In a pipette that spreads its disposable tips from 4.5 to 9 mm spacing, this part carries one tip, slides on a track and leads air to the tip; it sees 20 N from below and 121 °C steam, and 22,000 are needed a year. From the track's underside and the slot's centre plane, the coated track is 3.03 mm thick with a 4.17 mm slot; the tip's mouth, 3.41 mm across in a 0.6 mm band and tapering 0.07 mm per mm behind it, sits 4.2 mm below and takes 5 mm of the part; an air tube 0.7 mm across with a 0.4 mm bore enters from above. A link pin, 1.6 mm across and 2 mm deep in the part, lies 5.9 mm up, with links starting 3.2 mm out on one side, and on the other a housing slot 1.7 mm wide, 3.1 to 4.4 mm out and 4 to 7.8 mm up, must hold the first of the row still. The plate that pushes the tips off lies 1.65 to 3.2 mm below the track's underside, with a 3.9 mm slot round the part; on the housing slot's side its thick edge, from 3.1 mm out, rises to 0.2 mm below the track.

Steam and sliding point to PEEK, and the number to moulding. The tip sets the cone: 3.1 mm at the end, widening 0.07 mm per mm, so 5 mm up it is 3.45 mm and presses the band by 0.04 mm.

The body is 4.4 mm long in the row, which leaves 0.1 mm at the closest spacing. Two grooves form a waist 4.14 mm wide and 3.06 mm high, with 0.03 mm of play on the track each way. Moulding won't hold that, so the grooves are milled afterwards.

The air bore starts at 1.3 mm and narrows to a 0.5 mm throat. Above it a 0.75 mm hole, 2.8 mm deep, gives the tube a shoulder to stand on. The pin's hole is 1.58 mm, for a press fit, and stops about 0.7 mm short of the tube's hole, so the air path stays closed. A 1.6 mm lug fits the housing slot; every piece has it, so one mould serves them all.

The model, in OpenSCAD:

```openscad
// Fitting. z runs up, with the track's underside at z = 2.2 (TRACK_X); names in _X are heights along z, and names in _Z are distances along y.
// x runs along the row, and y = 0 is the slot's centre plane, with the links toward -y and the housing slot toward +y.

$fn = 96;
eps = 0.01;

FINE_DRAFT = 0.6;
CONE_D = 3.1;  // across the cone's lower end
CONE_TAPER = 0.07;
CONE_L = 8;
CONE_X = -7;
TRACK_X = 2.2;
TRACK_T = 3;
TRACK_SLOT = 4.2;
TRACK_TOP = TRACK_X + TRACK_T;
WAIST_PLAY = 0.06;
FITTING_L = 4.4;
FITTING_HALF = 2.9;
FITTING_TOP = 10;
LUG_W = 1.6;
LUG_Z = 4.2;
BORE_STEP_X = 6;  // the wide bore ends here, and the throat runs on up to the air tube's shoulder
THROAT_D = 0.5;
NIPPLE_IN = 2.8;
NIPPLE_HOLE = 0.75;
LINK_Z = -3.2;
LINK_GAP = 0.03;
PIVOT_X = 8.1;
TENON_D = 1.6;

root = CONE_X + CONE_L;

module tip_cone() {
    r = 0.4;  // rounding of the tip
    r_root = (CONE_D + CONE_TAPER * CONE_L) / 2;
    lean = atan(CONE_TAPER / 2);
    cx = CONE_D / 2 + r * tan(lean) - r / cos(lean);
    steps = 24;
    rotate_extrude()
        polygon(concat(
            [[0, CONE_X]],
            [for (i = [0:steps])
                let (a = -90 + (90 - lean) * i / steps)
                [cx + r * cos(a), CONE_X + r + r * sin(a)]],
            [[r_root, root], [r_root, root + eps], [0, root + eps]]
        ));
}

// Cone and body, with its lug and the link's boss.
module fitting_body() {
    slope = FITTING_HALF * tan(FINE_DRAFT);
    half_l = FITTING_L / 2;

    tip_cone();
    translate([0, 0, root])
        linear_extrude(FITTING_TOP - root)
            polygon([
                [-half_l, 0],
                [slope - half_l, -FITTING_HALF],
                [half_l - slope, -FITTING_HALF],
                [half_l, 0],
                [half_l - slope, FITTING_HALF],
                [slope - half_l, FITTING_HALF]
            ]);
    translate([-LUG_W / 2, 0, TRACK_TOP + 1.4])
        cube([LUG_W, LUG_Z, FITTING_TOP - TRACK_TOP - 1.4]);
    translate([0, 0, PIVOT_X])
        rotate([90, 0, 0])
            cylinder(d = 3, h = -LINK_Z - LINK_GAP);
}

// The two milled grooves that run on the track.
module waist() {
    y0 = (TRACK_SLOT - WAIST_PLAY) / 2;
    for (side = [0, 1])
        mirror([0, side, 0])
            translate([-FITTING_L, y0, TRACK_X - WAIST_PLAY / 2])
                cube([2 * FITTING_L, 4 - y0, TRACK_T + WAIST_PLAY]);
}

module fitting_holes() {
    seat = FITTING_TOP - NIPPLE_IN;
    bore_l = BORE_STEP_X - CONE_X;

    translate([0, 0, CONE_X - eps])
        cylinder(r1 = 1.3 / 2 + eps * tan(FINE_DRAFT),
                 r2 = 1.3 / 2 - bore_l * tan(FINE_DRAFT),
                 h = bore_l + eps);
    translate([0, 0, TRACK_X])
        cylinder(d = THROAT_D, h = seat - TRACK_X + eps);
    translate([0, 0, seat])
        cylinder(d = NIPPLE_HOLE, h = NIPPLE_IN + 5);
    translate([0, -1.05, PIVOT_X])
        rotate([90, 0, 0])
            cylinder(d = TENON_D - 0.02, h = 5 - 1.05);
}

difference() {
    fitting_body();
    fitting_holes();
    waist();
}
```
